This fitting ends a strut of a crash-tolerant drone frame and anchors four cords there. Datum: centre of the tube's end, z off the tube, x out of the frame.

- Tube: carbon, 12 mm outside, bore 8 to 11 mm, with a notch 3 mm wide and 4.5 mm deep across its end along y. The end's outer edge is chamfered, by 0.1 mm on the thinnest tube and 0.4 mm on the thickest. It must come off again without damage.
- Cords: 1.2 mm, ready tied, with 4.2 mm stopper knots centred 7.6 mm off the axis at z = 4.6, at ±44 and ±115 degrees from x. They run back at 34 and 66 degrees to the tube and must be changeable singly.
- Bumper: its face sits at z = 7, in a 23.1 mm bore with a flat at x = -8.65; one M3 x 6 screw on the axis reaches z = 3.2.
- Loads: 62 N a cord, 400 N in a fall; 150 N strut thrust, about 1,000 N for an instant; 1.6 N m of twist; side blows on the bumper.
- 60 a year, used indoors.

The knots must drop in, so the head is a 22.8 mm disc, 7 mm thick, with four seats open at the top and a 1.5 mm slit from each for the cord. The seats are 4.6 mm across: at the knots' own 4.2 mm there would be no play, and sintering can leave a seat 0.2 mm tighter, which would hold its knot up. Now at least 0.2 mm of play is left, and under load a knot settles about 0.2 mm toward its cord. The flatter cords pull a knot toward its slit, where it would bear on only about 6 mm² even in a seat of its own size: some 65 MPa at 400 N. In the wider seat it touches less until it beds in, and the pressure is higher, so PA12 may dent there. I have it sintered: side blows bend the neck, where layers of filament could part, and sixty a year don't pay for a mould.

The 12.3 mm socket is 20 mm deep. An M2.5 screw through two ears closes its 2 mm slit, and a relief in the middle makes it grip at both ends. Two 2.9 mm keys on the floor enter the tube's notch and take the twist that friction can't. An M3 insert in the head holds the bumper, and a flat at 8.5 mm clocks it.

The other weak spot is the floor under the thinnest tube: about 12 mm² of edge, so 13 MPa at rest but over 80 MPa in a hard end-on hit. It may dent, and needs a drop test.

CAD program (CadQuery, mm):

```python
"""End clamp. A slit socket, keyed to the tube. Its floor takes the strut's thrust, and its head carries four tendons and the cap."""

import math
import cadquery as cq

TUBE_D = 12
TUBE_R = TUBE_D / 2
M3_HOLE = 3.4
PINCH_HOLE = 2.8
INSERT_D = 4
INSERT_L = 4
PINCH_TRAP = 5.2
LEAD_IN, EDGE_BREAK = 0.5, 0.3
CAP_R = 15
HEAD_D, HEAD_H, HEAD_FLAT = 22.8, 7, 8.5  # the end clamp's head, inside the cap
NECK_D, NECK_END = 16, -6
COLLAR_D, COLLAR_TOP, COLLAR_END = 20, -9, -20
SOCKET_D = 12.3  # slides on the tube until the pinch screw narrows the slit
RELIEF_D, RELIEF_Z, RELIEF_L = 15, -11, 6  # the socket grips at its two ends
KEY_W, KEY_H, KEY_FROM = 2.9, 4, 4  # two keys on the socket's floor, for the tube's notch
SLIT_W, SLIT_TOP = 2, -3
EAR_T, EAR_X, EAR_Z, EAR_SINK = 3.5, -13, -14.8, 1.8
EAR_REACH, EAR_TIP, EAR_CORNER = 17, 6.6, 1.2
PINCH_SINK_D = 4.9
SEAT_R, SEAT_Z = 7.6, 4.6  # four open seats in the head take the cords' stopper knots
GATE_W, GATE_FROM, GATE_EDGE = 1.5, 8.2, 0.8  # the slit by which a cord drops into its seat and leaves it
STEEP, FLAT = 44, 115  # bearings of the cords that run nearly along the tube, and of those that run nearly across it
STOPPER_SEAT_D = 4.6  # the knots are 4.2, and sintering can leave a seat 0.2 tighter
CORD_SEATS = (STEEP, -STEEP, FLAT, -FLAT)

flat_y = math.sqrt((HEAD_D / 2) ** 2 - HEAD_FLAT**2)
head = (
    cq.Workplane("XY")
    .moveTo(-HEAD_FLAT, -flat_y)
    .threePointArc((HEAD_D / 2, 0), (-HEAD_FLAT, flat_y))
    .close()
    .extrude(HEAD_H)
)
gate = cq.Workplane("XY").box(HEAD_D, GATE_W, HEAD_H, centered=(False, True, False)).translate((GATE_FROM, 0, 0))
for bearing in CORD_SEATS:
    head = head.cut(gate.rotate((0, 0, 0), (0, 0, 1), bearing))
head = (
    head.edges("|Z")
    .filter(lambda e: math.hypot(e.Center().x, e.Center().y) > HEAD_D / 2 - 0.1)
    .fillet(GATE_EDGE)
    .faces(">Z")
    .edges()
    .chamfer(EDGE_BREAK)
)

body = (
    cq.Workplane("XZ")
    .polyline([
        (0, 0), (NECK_D / 2, 0), (NECK_D / 2, NECK_END), (COLLAR_D / 2, COLLAR_TOP), (COLLAR_D / 2, COLLAR_END + LEAD_IN),
        (COLLAR_D / 2 - LEAD_IN, COLLAR_END), (0, COLLAR_END),
    ])
    .close()
    .revolve(360, (0, 0, 0), (0, 1, 0))
)

foot, top = (COLLAR_END, 2 * EAR_Z - COLLAR_END)
ears = (
    cq.Workplane("XZ")
    .polyline([
        (-TUBE_R, foot), (-TUBE_R, top), (-COLLAR_D / 2, top), (-EAR_REACH, EAR_Z + EAR_TIP / 2),
        (-EAR_REACH, EAR_Z - EAR_TIP / 2), (-COLLAR_D / 2, foot),
    ])
    .close()
    .extrude(SLIT_W / 2 + EAR_T, both=True)
    .faces("<X")
    .edges("|Y")
    .fillet(EAR_CORNER)
)

# socket with its lead-in and its relief
bore, step = SOCKET_D / 2, (RELIEF_D - SOCKET_D) / 2
socket = (
    cq.Workplane("XZ")
    .polyline([
        (0, 0), (0, COLLAR_END), (bore + LEAD_IN, COLLAR_END), (bore, COLLAR_END + LEAD_IN),
        (bore, RELIEF_Z - RELIEF_L / 2 - step / 2), (RELIEF_D / 2, RELIEF_Z - RELIEF_L / 2),
        (RELIEF_D / 2, RELIEF_Z + RELIEF_L / 2), (bore, RELIEF_Z + RELIEF_L / 2 + step), (bore, 0),
    ])
    .close()
    .revolve(360, (0, 0, 0), (0, 1, 0))
)

# keys
key = (
    cq.Workplane("XY")
    .box(KEY_W, bore + LEAD_IN - KEY_FROM, KEY_H, centered=(True, False, False))
    .translate((0, KEY_FROM, -KEY_H))
    .faces("<Z")
    .edges("|Y")
    .chamfer(LEAD_IN)
)

slit = (
    cq.Workplane("XY")
    .box(2 * CAP_R, SLIT_W, -COLLAR_END, centered=(True, True, False))
    .translate((-CAP_R, 0, SLIT_TOP + COLLAR_END))
)

clamp = head.union(body).union(ears).cut(socket).union(key).union(key.mirror("XZ")).cut(slit)

clamp = clamp.copyWorkplane(
    cq.Workplane("ZX", origin=(EAR_X, SLIT_W / 2 + EAR_T, EAR_Z))
).cboreHole(PINCH_HOLE, PINCH_SINK_D, EAR_SINK)

# pocket for the nut
clamp = clamp.cut(
    cq.Workplane("XZ", origin=(EAR_X, -SLIT_W / 2 - EAR_T, EAR_Z))
    .polygon(6, PINCH_TRAP, circumscribed=True)
    .extrude(-EAR_SINK)
)

# seat of the cap screw's insert
head_top = cq.Workplane("XY", origin=(0, 0, HEAD_H))
clamp = clamp.copyWorkplane(head_top).cboreHole(M3_HOLE, INSERT_D, INSERT_L + 1)
clamp = clamp.copyWorkplane(head_top).cskHole(M3_HOLE, INSERT_D + 2 * EDGE_BREAK, 90)

# seats of the knots, open above
seat_r = STOPPER_SEAT_D / 2
seat = (
    cq.Workplane("XZ")
    .moveTo(0, -seat_r)
    .threePointArc((seat_r * math.sqrt(0.5), -seat_r * math.sqrt(0.5)), (seat_r, 0))
    .lineTo(seat_r, HEAD_H)
    .lineTo(0, HEAD_H)
    .close()
    .revolve(360, (0, 0, 0), (0, 1, 0))
    .translate((-SEAT_R, 0, SEAT_Z))
)
for bearing in CORD_SEATS:
    clamp = clamp.cut(seat.rotate((0, 0, 0), (0, 0, 1), bearing + 180))

result = clamp
```
